A robotic mower needs a skin over the right side of its back, between bonnet and frame rail. It keeps off sun, rain and knocks; the electronics below have their own seal. Datum: floor under the drive axle, x rearward, y right, z up, in mm.

- Runs flush with the bonnet, whose edge passes about (-48, 85, 243), (25, 83, 263), (92, 79, 273), (200, 72, 275), (300, 54, 273) and (395, 45, 244). Ahead of the first point it runs down to the steep front, where it swings outward from about (-102, 86, 218) to (-124, 104, 177).
- The rail's inner face stands at y = 157 up to x = 20. By x = 184 it is at 175, and a ledge at z = 231 runs under the skin there; from x = 204 to 220 it drops to 211. The rail is part of a frame that floats on rubber to feel collisions and lifting: it shifts up to 10 back and 5 forward, and its nose rises by 6. The skin must stay clear of it.
- Three pegs on flat seats at (90, 108, 253), (-36, 104, 223) and (228, 82, 253): 5 high, 5.2 across at the root, 4.2 at the tip.
- 4.2 mm thread-forming screws come from below through 6 x 5 slots, with top faces at (-103.5, 100, 186) and (284, 103, 238).
- 30,000 a year.

This is a large curved skin that stays in the sun, so I injection mould it in ASA with a 3.5 mm wall. It is open underneath, and the mould parts along its lower edge.

The fit on the pegs decides how the seam looks. A moulding this long varies in shrinkage, so it can't be tight on all three. The peg at x = 90 gets a round 5.4 mm socket and sets the position. The one at x = -36 gets a slot 5.4 wide and 6.6 long, which only stops the panel from turning. The third has a 6.6 mm hole, 0.7 clear all round. Two 9 mm bosses with 3.4 mm pilots take the screws, whose slots in the chassis allow the same scatter.

The edge stays 0.3 mm back from the parting line with the bonnet. Where that line crosses the steep front, the inner edge would run out to a feather, so I cut a 1 mm land there. Two shallow lines, 1 wide and 0.6 deep, cross the outside.

The part in FreeCAD (millimetres):

```python
"""Right panel."""

import math
import FreeCAD as App
import Part
from FreeCAD import Vector

WALL = 3
HEAVY_WALL = 3.5
SEAM = 0.6
SHUT_LINE = (1, 0.6)  # a seam within one moulding: width, depth
SEAT_X, SEAT_Z, SEAT_LEAN = -134, 158, 28
LEAN_COS, LEAN_SIN = math.cos(math.radians(SEAT_LEAN)), math.sin(math.radians(SEAT_LEAN))
SEAT = App.Placement(
    Vector(SEAT_X, 0, SEAT_Z),
    App.Rotation(Vector(0, -1, 0), Vector(LEAN_SIN, 0, LEAN_COS), Vector(-LEAN_COS, 0, LEAN_SIN), "ZXY"),
)
HOOD_FRONT = [[(0, 62), (50, 62), (70, 61), (82, 56), (86, 40), (88, -8)], [(0, 80), (78, 78), (104, 75), (128, 68), (141, 52), (147, -16)]]
HOOD_RINGS = [
    [(-48, 0, 245), (-48, 80, 243), (-48, 108, 239), (-48, 130, 234), (-48, 149, 226), (-48, 154, 142)],
    [(25, 0, 265), (25, 80, 263), (25, 108, 258), (25, 132, 252), (25, 151, 245), (25, 155, 142)],
    [(92, 0, 275), (92, 78, 273), (92, 106, 270), (92, 132, 262), (92, 152, 252), (92, 156, 142)],
    [(140, 0, 276), (140, 76, 275), (140, 101, 272), (146, 132, 250), (144, 158, 240), (144, 162, 142)],
    [(200, 0, 276), (200, 72, 275), (200, 97, 273), (200, 140, 246), (202, 174, 237), (202, 179, 142)],
    [(255, 0, 276), (255, 64, 275), (255, 90, 274), (255, 130, 249), (251, 158, 238), (251, 163, 142)],
    [(300, 0, 274), (300, 48, 273), (298, 66, 272), (312, 100, 253), (318, 120, 240), (320, 125, 142)],
    [(402, 0, 244), (398, 25, 244), (395, 45, 244), (390, 64, 242), (386, 80, 238), (389, 85, 142)],
    [(406, 0, 222), (406, 10, 222), (406, 20, 220), (406, 27, 212), (406, 30, 198), (406, 32, 150)],
]
HOOD_BLENDS = [35, 14, 7, 12, 7, 6], [0, 9, 30, 32, 26, 22, 22, 20, 16, 10, 0]
SPINE = [(-160, 108), (-124, 104, 20), (-102, 86, 30), (0, 84, 400), (95, 79, 400), (200, 72, 400), (300, 54, 400), (430, 42)]
PANEL_RIM = [(-170, 177), (-118, 177, 6), (-72, 214, 30), (-20, 231, 100), (62, 246, 60), (126, 239.5, 40), (207.5, 232, 6), (223, 213.5, 6), (290, 215.5, 200), (345, 215.5, 100), (460, 228)]
PANEL_SEAMS = (-52, 95)
PANEL_LAND = (1, 60)  # its width, and how far it runs up the front
BIG = (4.2, 3.4, 4.6, 9)
BOSS_DRAFT = 0.75
PIN_DRAFT = 0.6
RIM_Z = 180
SEAL_SEAT = 3
COVER_FOOT = RIM_Z + SEAL_SEAT
LOW_ROOF = 208
HIGH_ROOF = 238
SKIN_TOWER = 15
SKIN_SOCKET = (5.4, 6.6, 10)
LOW_SEAT, HIGH_SEAT = LOW_ROOF + SKIN_TOWER, HIGH_ROOF + SKIN_TOWER
PANEL_PEGS = [(90, 108, HIGH_SEAT), (-36, 104, LOW_SEAT), (228, 82, HIGH_SEAT)]
PANEL_SCREWS = [(-103.5, 100, COVER_FOOT + WALL), (284, 103, HIGH_ROOF)]


def outline(points, grow=0.0):
    """A closed face through (u, v) or (u, v, corner radius), larger all round by grow."""
    corners = [Vector(p[0], p[1], 0) for p in points]
    hand = math.copysign(1, sum(a.cross(b).z for a, b in zip(corners, corners[1:] + corners[:1])))
    runs = []
    for k, corner in enumerate(corners):
        come = (corner - corners[k - 1]).normalize()
        go = (corners[(k + 1) % len(corners)] - corner).normalize()
        turn = math.atan2(come.cross(go).z, come.dot(go))
        out = (come + go).normalize().cross(Vector(0, 0, hand))
        corner = corner + out * (grow / math.cos(turn / 2))
        radius = max(points[k][2] + grow * math.copysign(1, turn * hand), 0.3) if len(points[k]) > 2 else 0
        reach = radius * math.tan(abs(turn) / 2)
        if reach > 1e-3:
            crest = corner + (go - come).normalize() * (radius / math.cos(turn / 2) - radius)
            runs.append((corner - come * reach, crest, corner + go * reach))
        else:
            runs.append((corner, None, corner))
    edges = []
    for (start, crest, end), following in zip(runs, runs[1:] + runs[:1]):
        if crest is not None:
            edges.append(Part.Arc(start, crest, end).toShape())
        edges.append(Part.LineSegment(end, following[0]).toShape())
    return Part.Face(Part.Wire(edges))


def both(half):
    """A half outline and its mirror image about v = 0."""
    return [*half, *((p[0], -p[1], *p[2:]) for p in half[::-1])]


def tan(degrees):
    return math.tan(math.radians(degrees))


def under(line):
    """All that lies under a line of the side view."""
    side = outline([*line, (line[-1][0], 0), (line[0][0], 0)])
    side.Placement = App.Placement(Vector(0, -260, 0), App.Rotation(Vector(1, 0, 0), 90))
    return side.extrude(Vector(0, 520, 0))


def peg(x, y, d, start, end, draft):
    """A boss or a core pin: d across at start, narrowing by the draft toward end."""
    length = end - start
    return Part.makeCone(d / 2, d / 2 - length * tan(draft), length, Vector(x, y, start))


def block(x0, x1, y0, y1, z0, z1):
    return Part.makeBox(x1 - x0, y1 - y0, z1 - z0, Vector(x0, y0, z0))


def eased(points, blends, closed):
    """Each corner of a run of points with the two points where its blend begins and ends."""
    out = []
    for k, corner in enumerate(points):
        if not closed and k in (0, len(points) - 1):
            out.append(corner)
            continue
        ends = []
        for j in (k - 1, (k + 1) % len(points)):
            side = points[j] - corner
            ends.append(corner + side * min(blends[k] / side.Length, 0.9 * blends[k] / (blends[k] + blends[j])))
        out += [ends[0], corner, ends[1]]
    return out


def bezier_face(poles):
    surface = Part.BezierSurface()
    surface.increase(len(poles) - 1, len(poles[0]) - 1)
    for i, row in enumerate(poles, 1):
        for j, pole in enumerate(row, 1):
            surface.setPole(i, j, pole)
    return surface.toShape()


def bezier_edge(poles):
    curve = Part.BezierCurve()
    curve.setPoles(poles)
    return curve.toShape()


def sculpted(rings, blends, inset=0.0):
    """A faceted body through rings of corners, with every edge blended. The first and last ring are flat.
    blends: for each corner of a ring, and for each ring. The rings are mirrored about y = 0. inset: the same body, so much smaller."""
    round_ring, along = blends
    mirrored = [k for k, corner in enumerate(rings[0]) if abs(corner[1]) > 1e-6][::-1]
    round_ring = [*round_ring, *(round_ring[k] for k in mirrored)]
    rings = [[*ring, *((ring[k][0], -ring[k][1], ring[k][2]) for k in mirrored)] for ring in rings]
    rows = [eased([Vector(*corner) for corner in ring], round_ring, True) for ring in rings]
    net = [list(row) for row in zip(*(eased(list(column), along, False) for column in zip(*rows)))]
    high, wide = len(net), len(net[0])
    areas = [sum((a.cross(b) for a, b in zip(row, row[1:] + row[:1])), Vector()).normalize() for row in (net[0], net[-1])]
    hand = math.copysign(1, areas[0].dot(sum(net[-1], Vector()) - sum(net[0], Vector())))
    normals = [[(net[i][(j + 1) % wide] - net[i + 1][j]).cross(net[i + 1][(j + 1) % wide] - net[i][j]).normalize() * hand for j in range(wide)] for i in range(high - 1)]
    ends = {0: (net[0][0], areas[0] * hand), high - 1: (net[-1][0], areas[1] * -hand)}
    for i in range(high):
        for j in range(wide):
            near = [normals[a][b] for a in (i - 1, i) for b in (j - 1, j) if 0 <= a < high - 1]
            mean = sum(near, Vector()) * (1 / len(near))
            point = net[i][j] - mean * (inset / mean.dot(mean))
            if i in ends:
                origin, inward = ends[i]
                point = point + inward * (inset - (point - origin).dot(inward))
            net[i][j] = point
    round_spans = [span for k in range(0, wide, 3) for span in ((k, k + 1, k + 2), (k + 2, (k + 3) % wide))]
    long_spans = [(0, 1), *(span for k in range(1, high - 1, 3) for span in ((k, k + 1, k + 2), (k + 2, k + 3)))]
    faces = [bezier_face([[net[i][j] for j in columns] for i in lines]) for lines in long_spans for columns in round_spans]
    faces += [Part.Face(Part.Wire([bezier_edge([row[j] for j in columns]) for columns in round_spans])) for row in (net[0], net[-1])]
    return Part.makeSolid(Part.makeShell(faces))


def hood_body(inset):
    front = [[tuple(SEAT.multVec(Vector(-u, v, 0))) for u, v in ring] for ring in HOOD_FRONT]
    return sculpted(front + HOOD_RINGS, HOOD_BLENDS, inset)


def skin_height(body, x, y):
    line = Part.makeLine(Vector(x, y, 0), Vector(x, y, 400))
    return max(vertex.Z for vertex in line.common(body).Vertexes)


def slot(x, y, length, width, start, end, draft):
    """A core pin for a slot along x."""
    a = (length - width) / 2
    wires = []
    for z, r in ((start, width / 2), (end, width / 2 - (end - start) * tan(draft))):
        wires.append(Part.Wire([
            Part.LineSegment(Vector(x - a, y - r, z), Vector(x + a, y - r, z)).toShape(),
            Part.Arc(Vector(x + a, y - r, z), Vector(x + a + r, y, z), Vector(x + a, y + r, z)).toShape(),
            Part.LineSegment(Vector(x + a, y + r, z), Vector(x - a, y + r, z)).toShape(),
            Part.Arc(Vector(x - a, y + r, z), Vector(x - a - r, y, z), Vector(x - a, y - r, z)).toShape(),
        ]))
    return Part.makeLoft(wires, True, True)


def hang_bosses(panel, places, body, d, bore, length=None):
    """Bosses that hang from a skin down to (x, y, z), cored to the wall; with a length, their holes are slots."""
    for x, y, z in places:
        panel = panel.fuse(peg(x, y, d, z, z + 50, -BOSS_DRAFT).common(body))
    for x, y, z in places:
        floor = min(skin_height(body, x + way * (length or bore) / 2, y) for way in (-1, 1)) - 2
        panel = panel.cut(slot(x, y, length, bore, z, floor, PIN_DRAFT) if length else peg(x, y, bore, z, floor, PIN_DRAFT))
    return panel


def hang_sockets(panel, places, body):
    """A skin's bosses on the cover's pegs. The first locates it, the second is a slot that clocks it, and the others leave their pegs 0.7 all round for shrinkage."""
    close, wide, boss = SKIN_SOCKET
    panel = hang_bosses(panel, places[:1], body, boss, close)
    panel = hang_bosses(panel, places[1:2], body, boss, close, wide)
    return hang_bosses(panel, places[2:], body, boss, wide)


def spine(grow):
    """The bonnet's plan, which parts it from the side panels."""
    return outline(both(SPINE), grow).translated(Vector(0, 0, 140)).extrude(Vector(0, 0, 160))


def make_right_panel():
    panel = hood_body(0).common(block(-200, 500, 10, 250, 160, 300))
    panel = panel.cut([hood_body(HEAVY_WALL), under(PANEL_RIM), spine(SEAM / 2)])
    # where the seam crosses the steep front, a land blunts its inner edge
    land = Part.makePlane(300, 2 * PANEL_LAND[1], Vector(-150, -PANEL_LAND[1], 0))
    land.Placement = SEAT * App.Placement(Vector(0, 0, PANEL_LAND[0] - HEAVY_WALL), App.Rotation())
    gap = land.common(spine(SEAM / 2)).Faces[0]
    panel = panel.cut(gap.extrude(SEAT.Rotation.multVec(Vector(0, 0, -2 * PANEL_LAND[0]))))
    width, depth = SHUT_LINE
    core = hood_body(depth)
    for x in PANEL_SEAMS:
        panel = panel.cut(block(x - width / 2, x + width / 2, 10, 250, 200, 300).cut(core))
    body = hood_body(1)
    panel = hang_sockets(panel, PANEL_PEGS, body)
    panel = hang_bosses(panel, PANEL_SCREWS, body, BIG[3], BIG[1])
    return panel.removeSplitter()


result = make_right_panel()
Part.show(result)
```
